A mesh door opens outward only. Two of these parts, on the post beside its free edge, keep it from swinging inward. Distances across are from the post's side, depths from its front.
- Post: 20 mm deep, 2 mm wall, hollow, reached from outside only.
- Shut door: its edge is 4.5 mm from the post, and its rear corner swings 0.5 mm nearer. Its back, to rest on the stop, is 24.4 mm deep and begins 6.5 mm across. Rivet heads stand on that back from 16.1 mm across.
- Places: centred 51 mm above the door's foot and 1,300 mm higher.
- Load: 200 N inward at the door's foot, so about 208 N on the lower stop, perhaps all at one end of it.
- Weather: outdoors.
- Need: 1,000 a year.

An angle does the job: one leg lies on the post's side, the other reaches behind the door. I saw 40 mm lengths from 25 x 15 x 2 mm stock in 6063-T6, then drill, countersink, tumble and anodise them.

The 2 mm leg leaves the swinging corner 2 mm to pass. A dome rivet head would use up most of that, so the two 3.3 mm holes are countersunk at 120° for flush heads. They sit at the post's mid depth, which puts the bearing face 24.4 mm deep, against the door's back. The other leg reaches 15 mm across, just short of the door's rivet heads.

The holes are 24 mm apart. If the door bears on one end of the stop, the worse rivet takes 208 / 2 + 208 × 20 / 24 = 277 N in shear, against 500 N, and some pull as well, because the door bears to one side of the post. Blind rivets suit a post that is closed from behind.

The part in CadQuery (millimetres):

```python
"""Door stop: x runs across from the post's side, y forward from the stop's back face, 26.4 mm deep, and z from mid length."""

import cadquery as cq

TUBE = 20  # the post's depth
HALF = TUBE / 2
STOP_DEEP, STOP_REACH, STOP_T, STOP_L = 25, 15, 2, 40
STOP_PITCH = 24
STOP_HOLES = (-STOP_PITCH / 2, STOP_PITCH / 2)
WIRE = 1.2
STRIP_T = 2
STRIP_TOP = 2 * WIRE + STRIP_T
STOP_BACK = TUBE + STRIP_TOP + STOP_T
STOP_RIVET_HEAD, STOP_RIVET_HOLE = 6.7, 3.3
STOP_SINK = 120  # the angle of that rivet's countersunk head

stop = (
    cq.Workplane("XY")
    .polyline([
        (0, 0),
        (STOP_REACH, 0),
        (STOP_REACH, STOP_T),
        (STOP_T, STOP_T),
        (STOP_T, STOP_DEEP),
        (0, STOP_DEEP),
    ])
    .close()
    .extrude(STOP_L / 2, both=True)
    .copyWorkplane(cq.Workplane("YZ", origin=(STOP_T, STOP_BACK - HALF, 0)))
    .pushPoints([(0, z) for z in STOP_HOLES])
    .cskHole(STOP_RIVET_HOLE, STOP_RIVET_HEAD, STOP_SINK)
)

result = stop
```
